An expression pedal's position is read by a shutter that cuts an infrared beam. This part holds the emitter and receiver in line and keeps room light out. It sits in a folded steel base.

Datum: the base's underside and centre line, 50 mm to the heel side of the pedal's shaft; x to the right, y toward the toe, z up.

- Left wall: inner face at x = -30, with 3.5 mm screws entering at y = 30 and 66, z = 11, 11 mm deep.
- Base floor: top at z = 2, with a 2 mm inside bend radius at the wall.
- Beam: along x at y = 50, z = 12, 4 mm across.
- Emitter and receiver: 5 mm bodies, 7.6 mm long, with 5.8 mm flanges.
- Shutter: 1.5 mm thick, centred on x = -9. Below z = 20 it stays within y = 35 to 61, and it dips to z = 7.8.
- Moving parts overhead from z = 21.5.
- No foot load; 400 a year.

One solid block keeps both optical parts on a single axis, because the beam hole and both seats are drilled along the same line. Black ABS is opaque and easy to cut. At 400 a year a sawn and milled bar avoids a mould.

The block is 35 x 48 x 16 mm. It starts at z = 4, clear of the bend radius, and ends 1.5 mm below the moving parts. The shutter dips into a pocket 4 mm wide and 32 mm long, closed at its ends and floor to keep out stray light. That leaves 1.25 mm on either side of the shutter and 1.3 mm under it.

The emitter and receiver sit in 5.1 mm bores, 8 mm deep, and look at each other through the 4 mm hole. The emitter is on the wall side, so a recess 9 mm deep and 12 mm wide gives its flange and wires room and lets them out at the top. Two 2.8 mm pilots take the screws.

CAD program (CadQuery, mm):

```python
"""Sensor block."""

import cadquery as cq

THICK = 2
BASE_W = 64
PIVOT_Y = 50
SHUTTER_X = -9
SENSOR, SENSOR_FLOOR, BEAM_Z, BEAM_D = (35, 48, 16), 2.5, 12, 4
SENSOR_SLOT, SENSOR_SLOT_Y, LED_RECESS, LED_BORE = 4, (34, 62), (9, 12, 12), (5.1, 8)
SENSOR_SCREWS, SENSOR_SCREW_Z, SENSOR_PILOT = (30, 66), 11, (2.8, 13)


def holes(d, x, places, depth):
    """Cylinders along x from the given plane, at (y, z) places."""
    return cq.Workplane("YZ", origin=(x, 0, 0)).pushPoints(places).circle(d / 2).extrude(depth)


(width, length, height), wall, low = SENSOR, THICK - BASE_W / 2, 2 * THICK
(deep, wide, high), (bore, seat), (first, last) = LED_RECESS, LED_BORE, SENSOR_SLOT_Y
middle = sum(SENSOR_SCREWS) / 2
beam = [(PIVOT_Y, BEAM_Z)]

holder = cq.Workplane("XY", origin=(wall, middle, low)).box(
    width, length, height, centered=(False, True, False)
)
slot = (
    cq.Workplane("XY", origin=(SHUTTER_X, (first + last) / 2, low + SENSOR_FLOOR))
    .slot2D(last - first + SENSOR_SLOT, SENSOR_SLOT, 90)
    .extrude(height)
)
recess = (
    cq.Workplane("XY", origin=(wall, PIVOT_Y, low + height - high))
    .rect(2 * deep, wide)
    .extrude(height)
    .edges("|Z")
    .fillet(3)  # the LED's wires leave here
)
result = (
    holder.cut(slot)
    .cut(recess)
    .cut(holes(BEAM_D, wall, beam, width))
    .cut(holes(bore, wall + deep, beam, seat))
    .cut(holes(bore, wall + width, beam, -seat))
    .cut(holes(SENSOR_PILOT[0], wall, [(y, SENSOR_SCREW_Z) for y in SENSOR_SCREWS], SENSOR_PILOT[1]))
)
```
